Oil creeps along a motor shaft from its rear bush and would foul the commutator. We need a part on the shaft that stops it, and that also holds down the loose ends of the three copper segments.

Take the end of the commutator barrel as zero, up being toward the rotor. The shaft is 1.99 mm. The segments lie on a 3.4 mm barrel, measure 3.8 across together and end flush with it. The oil-soaked bush, 5 across, starts 0.7 below zero. The brushes' lower edges are 0.9 above zero, and the rotor can rise by 0.15, so stay under 0.7 there.

It goes on after soldering, by a push along the shaft. It turns at 2,800 rpm either way, and must neither slip nor let the segments lift. 2,000,000 a year.

Both jobs fit in one small cup, pushed over shaft and segments in a single stroke. PA6 without glass stretches enough for two press fits at once, and since the soldering is already done, it sees no heat.

The 1.95 mm bore grips the shaft by 0.04 and closes the oil's path along it. The floor is 0.5 mm thick and 4.5 mm across, so oil that reaches it is flung off its rim, before the track. It stands 0.2 mm off the bush.

The cup is 0.5 mm deep with a 3.72 mm bore. It squeezes the three segments onto their barrel by 0.08 and leaves 0.25 mm to the brushes with the rotor risen. Chamfers of 0.1 mm lead both bores on. The lower outer edge has a 0.3 mm chamfer.

CAD program (build123d, mm):

```python
"""Oil stop. Throws bearing oil off before the track; its cup holds the segments' feet down on the barrel.

The floor's underside is at z = 0 and the cup opens upward, toward the rotor; the end of the barrel, the brief's zero, is at z = 0.5.
"""

from build123d import *

SHAFT_D = 1.99  # a 2 mm motor shaft, for pressed turntables and pinions; plain from end to end
NYLON_BORE = SHAFT_D - 0.04  # press fit on the shaft
BARREL_D = 3.4
SEGMENT_T = 0.2
TRACK_D = BARREL_D + 2 * SEGMENT_T
OIL_STOP_D, OIL_STOP_T, OIL_STOP_LEAD = 4.5, 0.5, 0.3
CUP_H, CUP_GRIP, CUP_LEAD = 0.5, 0.08, 0.1  # the cup clamps the segments at their feet
ON_BASE = (Align.CENTER, Align.CENTER, Align.MIN)


def rims(part, diameter):
    """The part's round edges of one diameter, from the lowest up."""
    return part.edges().filter_by(GeomType.CIRCLE).filter_by(lambda edge: abs(2 * edge.radius - diameter) < 1e-4).sort_by(Axis.Z)


with BuildPart() as cup:
    Cylinder(OIL_STOP_D / 2, OIL_STOP_T + CUP_H, align=ON_BASE)
    with Locations((0, 0, OIL_STOP_T + CUP_H)):
        CounterBoreHole(NYLON_BORE / 2, (TRACK_D - CUP_GRIP) / 2, CUP_H)
    chamfer(rims(cup, OIL_STOP_D)[0], OIL_STOP_LEAD)
    chamfer([rims(cup, NYLON_BORE)[-1], rims(cup, TRACK_D - CUP_GRIP)[-1]], CUP_LEAD)

result = cup.part
```
